Something has to stop a gear from creeping up its shaft. The gear sits on a hexagon and rests on a shoulder below; above it the shaft is round, 8.985 mm across, up to a ball bearing. From the gear's upper face to the bearing's inner ring is 9.6 mm, and about 0.3 mm of that should stay free so that the bearing is never squeezed.

The inner ring's face is 11.56 mm across; outside it come the seal and the standing ring, which must not be touched. The gear's bore opens to 10.4 mm at the face, a little more at the corners of its hexagon. All of it turns together at up to 2,000 rpm. The gear has straight teeth, so there is no steady end thrust, only jolts. 1,500 a year.

This is a loose sleeve with almost no load, so it is acetal, turned and drilled from bar, parted off and faced. It weighs very little and won't mark the bearing or the shaft.

The length is 9.3 mm, which leaves the 0.3 mm of play asked for. The outside diameter is the tight choice. At 11.5 mm it stays within the inner ring's 11.56 mm face, so it can't drag on the seal or the standing ring. On the gear's side it must reach past the 10.4 mm mouth of the bore. After the 0.3 mm chamfer it touches on a band only about 0.25 mm wide, which shrinks to nothing at the hexagon's corners. About 7 mm² of contact is left: a jolt of 100 N would press on it with about 14 N/mm², and acetal yields at roughly 65 N/mm². That is enough for a gear without end thrust, but it would not do for a helical one.

The 9.1 mm bore slides over the shaft with about 0.1 mm of play.

The part in build123d (millimetres):

```python
"""Steering spacer."""

from collections import namedtuple
from build123d import *

INCH = 25.4
Bearing = namedtuple("Bearing", "name bore d width flange_d flange_t", defaults=(0, 0))
F689 = Bearing("flanged ball bearing F689ZZ 9 x 17 x 5", 9, 17, 5, 19, 1)
LEAD = 0.4  # lead-in chamfer of bores, seats and shaft ends
PLATE_PLAY = 0.3
LARGE_W = 7.5
BELT_W = 9
MAIN_Z = 96
MAIN_T = 8
MAIN_TOP = MAIN_Z + MAIN_T
POST_L = 1.5 * INCH
TOP_Z = MAIN_TOP + POST_L
MOTOR_Z = 112
BELT_FLOOR, BELT_PLAY, FLANGE_T = MOTOR_Z + 1, 0.5, 1.5  # the belt's flanges keep it above the drive motor's face
TEETH_TOP = BELT_FLOOR + BELT_W + BELT_PLAY
GEAR_GAP = 0.8
STEER_GEAR_Z = TEETH_TOP + FLANGE_T
DRIVE_GEAR_Z = STEER_GEAR_Z + LARGE_W + GEAR_GAP
GEAR_SPACER_D = 11.5
SPACER_PLAY = 0.1
SHAFT_BEARING_Z = TOP_Z - F689.flange_t
GEAR_SPACER_L, STEER_SPACER_L = (SHAFT_BEARING_Z - z - LARGE_W - PLATE_PLAY for z in (DRIVE_GEAR_Z, STEER_GEAR_Z))


def half_section(points):
    """What is revolved about Z, from (radius, height) corners."""
    with BuildSketch(Plane.XZ) as section:
        Polygon(*points, align=None)
    return section.sketch


def stepped(steps, lead=LEAD):
    """The (radius, height) corners of a stepped shaft from foot to head, each outside corner chamfered."""
    radii, ends, points = [0, *(d / 2 for d, _ in steps), 0], [0, *(z for _, z in steps)], []
    for below, above, z in zip(radii, radii[1:], ends):
        c = min(lead, abs(above - below) / 2)
        points += [(below, z), (above - c, z), (above, z + c)] if above > below else [(below, z - c), (below - c, z), (above, z)]
    return points[1:-1]


def shaft_section(steps, bore=0, lead=LEAD):
    length, r = steps[-1][1], bore / 2
    inside = [(r + lead, length), (r, length - lead), (r, lead), (r + lead, 0)] if bore else [(0, length), (0, 0)]
    return half_section(stepped(steps, lead) + inside)


STEERING_SPACER = (GEAR_SPACER_D, F689.bore + SPACER_PLAY, STEER_SPACER_L)
SPACER_LEAD = 0.3
FINE_LEAD = 0.15


def sleeve(steps, bore, lead=FINE_LEAD):
    with BuildPart() as tube:
        revolve(shaft_section(steps, bore, lead), Axis.Z)
    return tube.part


def spacer(d, bore, length, lead=SPACER_LEAD):
    return sleeve([(d, length)], bore, lead)


result = spacer(*STEERING_SPACER)
```
